We need the port propeller of a twin-drive survey boat. It must drive ahead when it turns anticlockwise seen from astern, and it also reverses.

It fits over a flooded motor. The datum is the rotor's aft face, with Z forward. The rotor is 44 mm across and reaches Z 58. On its aft side stands a 12 mm hub with a nut. That face has two M3 threads on a 14 mm radius and, at right angles to them, two 6 mm water outlets on the same radius, which must stay open.

A fixed flange begins at Z 62, and a fixed tail cone 44 mm across ends at Z -11. The duct's bore is 76.9 mm at Z 32 and narrows slightly forward.

Rated torque is 1.2 N m at 6,500 rpm, with 1.6 N m at peak; thrust is about 140 N. Water passes the blades at about 7 m/s. It works in fresh and salt water with some grit. 100 a year.

The motor fills the middle, so the hub is a sleeve: 44.4 mm bore over the rotor, 48 mm outside, from Z -9 to Z 61. That leaves 2 mm to the tail cone and 1 mm to the flange. A 4 mm web bears on the rotor's face, with a 14 mm hole round hub and nut, two screw holes and two 6 mm water holes. At peak each screw carries 1.6 / 0.014 / 2 = 57 N.

Two left-handed blades reach a radius of 37.5 mm, which leaves just under 1 mm to the duct at their middle. The pitch is 84 mm. At 108 turns a second that makes 9.1 m/s, about 30% above the water's speed, and that slip gives the thrust. Each blade wraps 110 degrees. Measured along the axis it is about 4.2 mm thick at mid-root, and it thins to both edges, which suits reversing.

PA12 sintered from powder takes the twisted blades and thin sleeve in one piece, and 100 a year wouldn't repay a mould.

The part in CadQuery (millimetres):

```python
"""Left propeller."""

import cadquery as cq

HUB_R = 24
BELL_AT = 55
BELL_HOLE_R = 14
FLUSH_D = 6
BELL_HUB = 5
HUB_AT = 51
ROTOR_D = 44
HUB_END = 121
HUB_WALL, BLADES, BLADE_AT, BLADE_R, BLADE_WRAP, PITCH = 4, 2, 92, 37.5, 110, 84
CLEAR = {3: 3.4, 4: 4.5, 5: 5.5, 6: 6.6, 10: 10.2, 12: 12.2}

PROPELLER_AT = BELL_AT + BELL_HUB
hand = -1

bore, length, skirt = ROTOR_D / 2 + 0.2, HUB_END - PROPELLER_AT, HUB_AT - PROPELLER_AT

sections = []
for t in (k / 4 for k in range(-4, 5)):  # radial sections along the helix, thin at both edges
    angle, full = t * BLADE_WRAP / 2, 1 - t * t
    z, tip = BLADE_AT - PROPELLER_AT + PITCH * angle / 360, BLADE_R - 9 * t**4
    root, edge = (1.4 + 3 * full) / 2, (1.1 + 0.6 * full) / 2
    section = (
        cq.Workplane("XZ")
        .transformed(rotate=(0, hand * angle, 0))
        .polyline([(HUB_R - 1, z - root), (tip, z - edge), (tip, z + edge), (HUB_R - 1, z + root)])
        .close()
    )
    sections.append(section.val())
blade = cq.Workplane(obj=cq.Solid.makeLoft(sections))

part = (
    cq.Workplane("XZ")
    .moveTo(7, -HUB_WALL)
    .lineTo(HUB_R - 3, -HUB_WALL)
    .lineTo(HUB_R - 3, skirt)
    .lineTo(HUB_R - 2, skirt)
    .tangentArcPoint((HUB_R, skirt + 2), relative=False)
    .lineTo(HUB_R, length)
    .lineTo(bore + 0.6, length)
    .lineTo(bore, length - 0.6)
    .lineTo(bore, 0)
    .lineTo(7, 0)
    .close()
    .revolve(360, (0, 0, 0), (0, 1, 0))
)
for i in range(BLADES):
    part = part.union(blade.rotate((0, 0, 0), (0, 0, 1), i * 360 / BLADES))

part = (
    part.copyWorkplane(cq.Workplane("XY"))
    .polarArray(BELL_HOLE_R, 0, 360, 2)
    .hole(CLEAR[3], HUB_WALL)
)
part = (
    part.copyWorkplane(cq.Workplane("XY"))
    .polarArray(BELL_HOLE_R, 90, 360, 2)  # cooling water leaves the motor here
    .hole(FLUSH_D, HUB_WALL)
)

result = part
```
